Two of these hold down a 19 kg battery in a mobile robot, which makes 400 a year. The pack is 290 mm wide across the robot. Its top is 212 mm above the frame's floor, and the cover over it is 237 mm above that floor.

The floor has M5 threads 162 mm either side of the pack's middle, and a fitter reaches them only from above, with the cover off. The pack's seat stops it lengthwise; you hold it down and sideways.

Plan for an upward jolt that leaves 190 N for the pair to hold, and for sideways pushes of 38 N in all. The pack's height varies by a millimetre or so, and it must not rattle.

The screws are beside the pack and are turned from above, so the strap becomes a hat: over the top, down both sides, and out to two feet. It is 24 x 3 mm DC01, laser-cut and folded four times.

The legs are 292 mm apart inside, 1 mm clear of the pack at each side. The top passes 3.5 mm above it. Two 5 mm foam pads fill that gap, squeezed by 30%, and take up the pack's tolerance. The outside top is 218.5 mm up, 18 mm below the cover.

I place the pads 120 mm from the middle, close to the legs. In the jolt each carries 48 N with a lever of 26 mm, about 1.2 Nm, or 34 MPa. A sideways push of 19 N per strap at half the pack's height gives about 2 Nm at a foot, some 57 MPa. Each foot has a 5.5 mm hole.

CAD program (CadQuery, mm):

```python
"""Battery strap."""

import cadquery as cq

SIDES = (-1, 1)  # right, left
CLEAR = {3: 3.4, 4: 4.5, 5: 5.5, 6: 6.6, 8: 9, 10: 11, 12: 13.5}  # clearance holes
BATTERY = (180, 290, 210)
CRADLE_T = 2
STRAP_W = 24
STRAP_T = 3
STRAP_SCREW_Y = 162
PAD_GAP = 3.5

half, top, foot = BATTERY[1] / 2 + 1, BATTERY[2] + CRADLE_T + PAD_GAP, STRAP_SCREW_Y + 8

strap = (
    cq.Workplane("YZ")
    .polyline([
        (-foot, 0), (-half, 0), (-half, top), (half, top), (half, 0), (foot, 0),
        (foot, STRAP_T), (half + STRAP_T, STRAP_T), (half + STRAP_T, top + STRAP_T),
        (-half - STRAP_T, top + STRAP_T), (-half - STRAP_T, STRAP_T), (-foot, STRAP_T),
    ])
    .close()
    .extrude(STRAP_W / 2, both=True)
)

# inside of the bends, then outside
strap = strap.edges("|X").edges("not(<Z or >Z or <Y or >Y)").fillet(STRAP_T)
strap = strap.edges("|X").edges("(<Z or >Z) exc (<Y or >Y)").fillet(2 * STRAP_T)

# screw holes in the feet
strap = strap.cut(
    cq.Workplane("XY")
    .pushPoints([(0, s * STRAP_SCREW_Y) for s in SIDES])
    .circle(CLEAR[5] / 2)
    .extrude(STRAP_T, both=True)
)

result = strap
```
